In a robotic mower, a lead screw between two guide rods raises the cutter. This part ties the rods' tops together and holds the screw's upper bearing and the lift motor. Datum: midway between the rods, at their upper ends; y aft, z up.

- Rods: 8 mm, tapped M4, at (±48, 0). Their distance can be wrong by 0.5 mm.
- Lead screw at (0, 18), with a 625 bearing (16 x 5 mm) from z = -2 to 3.
- Gearmotor, 25 mm across, hanging at (0, 46.1): 7 mm boss, two M3 threads at x = ±8.5.
- Gears of 42 and 18 mm outside diameter turn on screw and motor, from z = 6 up.
- The carriage stops against this part at z = -6, beside the rods.
- Load: 250 N upward, on the bearing or on the stops.
- Room: x = ±60, up to z = 14. Over each rod's screw, a socket of the lid, 12 mm across, comes down to z = 3.4.
- Dry, greased interior. 20,000 a year.

This part sets the gears' centre distance, so one moulding holds both the bearing and the motor. Glass-filled PA6 is stiff enough to keep that distance under the 250 N push.

The left rod locates it, in a round socket 6 mm deep. The right socket and its screw hole are slots, 1.2 mm longer than wide, which take the 0.5 mm error in either direction. Two round sockets would force the rods out of parallel.

The bearing goes in from below against a shoulder, so an upward push lands on plastic and not on a press fit. Its seat is 15.92 mm, slightly tight on the 16 mm ring.

The plate is 3 mm thick. Ribs 2 mm thick rise 6 mm above it and run round the gears, not under them. The sockets end at z = -6 and serve as the carriage's upper stops. Everything draws up or down, without slides.

The part in CadQuery (millimetres):

```python
"""Lift bridge, drawn in the mower's frame: the brief's datum lies at (0, 220, 238) here. x: to the left, y: aft, z: up."""

import math
import cadquery as cq

DRAFT = 0.7
ROD = (48, 220)
SPINDLE_Y = 238
BRIDGE_Z = 238
TEETH = (16, 40)
PINION_Y = SPINDLE_Y + sum(TEETH) / 2 + 0.1
LIFT_MOTOR_SCREW = 8.5
SEAT_625 = 7.96


def both(half):
    """A closed outline from its left half, corner by corner: (x, y, blend)."""
    return [*half, *[(-x, *rest) for x, *rest in reversed(half) if x]]


def outline(ring, z):
    """A wire of straights and blended corners at one height."""
    points = [cq.Vector(x, y, z) for x, y, _ in ring]
    corners = []
    for j, p in enumerate(points):
        sides = (points[j - 1] - p, points[(j + 1) % len(points)] - p)
        start, end = [p + s * min(ring[j][2] / s.Length, 0.48) for s in sides]
        corners.append((start, p, end))
    edges = []
    for (a, p, b), (c, _, _) in zip(corners, corners[1:] + corners[:1]):
        edges += [cq.Edge.makeBezier([a, p, b]), cq.Edge.makeLine(b, c)]
    return cq.Wire.assembleEdges(edges)


def grown(ring, by):
    """A flat ring, wider all round."""
    points, out = [cq.Vector(x, y, 0) for x, y, _ in ring], []
    up = cq.Vector(0, 0, 1)
    for j, p in enumerate(points):
        m = (p - points[j - 1]).normalized().cross(up)
        n = (points[(j + 1) % len(points)] - p).normalized().cross(up)
        reach = by / (1 + m.dot(n))
        q = p + (m + n) * reach
        out.append((q.x, q.y, max(ring[j][2] + reach * m.cross(n).z, 0.5)))
    return out


def peg(at, d, length, draft=DRAFT):
    """A round boss, d across at its free end `at`, that widens upwards."""
    top = d / 2 + length * math.tan(math.radians(draft))
    return cq.Workplane(obj=cq.Solid.makeCone(d / 2, top, length, cq.Vector(*at), cq.Vector(0, 0, 1)))


def turned(at, profile):
    """A profile (r, z), revolved about the vertical through `at`."""
    return cq.Workplane("XZ", origin=at).polyline(profile).close().revolve(360, (0, 0, 0), (0, 1, 0))


def rib(a, b, z0, z1, thick=2.0):
    """A rib from a to b in plan, with its root at z0."""
    dx, dy = b[0] - a[0], b[1] - a[1]
    length = math.hypot(dx, dy)
    slim = 2 * (z1 - z0) * math.tan(math.radians(0.55))
    plane = cq.Plane(origin=((a[0] + b[0]) / 2, (a[1] + b[1]) / 2, z0), xDir=(dx, dy, 0), normal=(0, 0, 1))
    return (
        cq.Workplane(plane)
        .rect(length, thick)
        .workplane(offset=z1 - z0)
        .rect(length - slim, thick - slim)
        .loft(ruled=True)
    )


ROD_D = 8
BRIDGE_SLOT = 1.2  # the left rod places the bridge; the right one's socket and screw hole are this much longer, for the error in the rods' distance

x, y = ROD
z = BRIDGE_Z

ring = both([(x + 8, y - 9.5, 6), (x + 8, y + 10, 6), (15, PINION_Y + 14, 10)])
top = grown(ring, -3 * math.tan(math.radians(1)))
bridge = cq.Workplane(obj=cq.Solid.makeLoft([outline(ring, z), outline(top, z + 3)], True))

bridge = bridge.union(turned((0, SPINDLE_Y, z), [(0, -2), (10.4, -2), (10.5, 1), (10.4, 5), (0, 5)]))
for s in (1, -1):
    bridge = (
        bridge
        .union(peg((s * x, y, z - 6), 12 + BRIDGE_SLOT * (s < 0), 7))
        .union(rib((s * 22, y - 8), (s * (x + 2), y - 8), z + 2, z + 9))
        .union(rib((s * (x + 4), y + 8.5), (s * 17, PINION_Y + 6), z + 2, z + 9))
    )

motor = cq.Workplane("XY", origin=(0, PINION_Y, z - 1))
bridge = (
    bridge
    .cut(turned((0, SPINDLE_Y, z), [(0, -3), (SEAT_625, -3), (SEAT_625, 3), (7, 3), (7, 6), (0, 6)]))
    .cut(motor.circle(7.2 / 2).extrude(5))
    .cut(
        cq.Workplane("XY", origin=(0, PINION_Y, z - 1))
        .pushPoints([(LIFT_MOTOR_SCREW, 0), (-LIFT_MOTOR_SCREW, 0)])
        .circle(3.4 / 2)
        .extrude(5)
    )
    .cut(turned((x, y, z), [(0, -7), (4.2, -7), (4.05, 0), (2.25, 0), (2.25, 4), (0, 4)]))
)
for width, depth, taper in ((ROD_D + 0.1, -7, -1.2), (4.5, 4, 0)):
    bridge = bridge.cut(
        cq.Workplane("XY", origin=(-x, y, z)).slot2D(BRIDGE_SLOT + width, width).extrude(depth, taper=taper)
    )

result = bridge
```
